A 630 A arc drawn by the blades of a 12 kV switch, in dry gas, has to be pulled away from their path and cut into short pieces by upright plates, 1,440 a year. Take as datum the middle of the blade pair, at the highest point it reaches in the plate's plane: the pair is 18 mm thick and sweeps through from below, and insulating cheeks stand 20 mm to each side, with grooves 2.2 mm wide and 4.1 mm deep whose closed ends lie about 30 mm below the datum. The plates stand 7 mm apart and are glued in from above.

The plate must be magnetic, because iron beside an arc draws it in. Mild steel of 2 mm is cheap, slides into the grooves and leaves 5 mm of gas to the next plate. Nickel plating protects it before it reaches the dry gas.

It is 48 mm square overall, which fills the grooves with 0.1 mm of play a side. A slot 23 mm wide lets the blades through with 2.5 mm on each side, and its root stays about 4 mm above them. The two legs, 12.5 mm wide and 34 mm long, flank the arc from the moment it forms.

The root narrows into a notch about 6 mm high. The iron pulls the arc up into it, off the blades' path.

The outline is laser cut. Corners are rounded and the plate is tumbled, since sharp edges would start a discharge when the switch is open.

The part in CadQuery (millimetres):

```python
"""Splitter plate."""

import cadquery as cq

SPLITTER, SPLITTER_T, SPLITTER_SLOT = (48, -34, 14), 2, 23  # wide; foot and top, from the root of its slot


def make_splitter_plate():
    """The blades pass through its slot. The iron draws the arc up into the notch, where the plates cut it into five and cool it."""
    (wide, foot, top), slot = SPLITTER, SPLITTER_SLOT / 2
    half = [(4, 0), (slot, 0), (slot, foot), (wide / 2, foot), (wide / 2, top)]
    return (
        cq.Workplane("YZ")
        .polyline([(0, 7), *half, *[(-y, z) for y, z in half[::-1]]])
        .close()
        .extrude(SPLITTER_T / 2, both=True)
        .edges("|X and >Z")
        .fillet(8)
        .edges("|X")
        .filter(lambda e: abs(e.Center().z) < 0.01)
        .fillet(2)
        .edges("|X and <Z")
        .filter(lambda e: abs(e.Center().y) < slot + 0.01)
        .fillet(4)
        .edges("|X and <Z")
        .filter(lambda e: abs(e.Center().y) > wide / 2 - 0.01)
        .fillet(1)
        .edges("|X")
        .filter(lambda e: abs(e.Center().y) < 0.01)
        .fillet(1)
    )


result = make_splitter_plate()
```
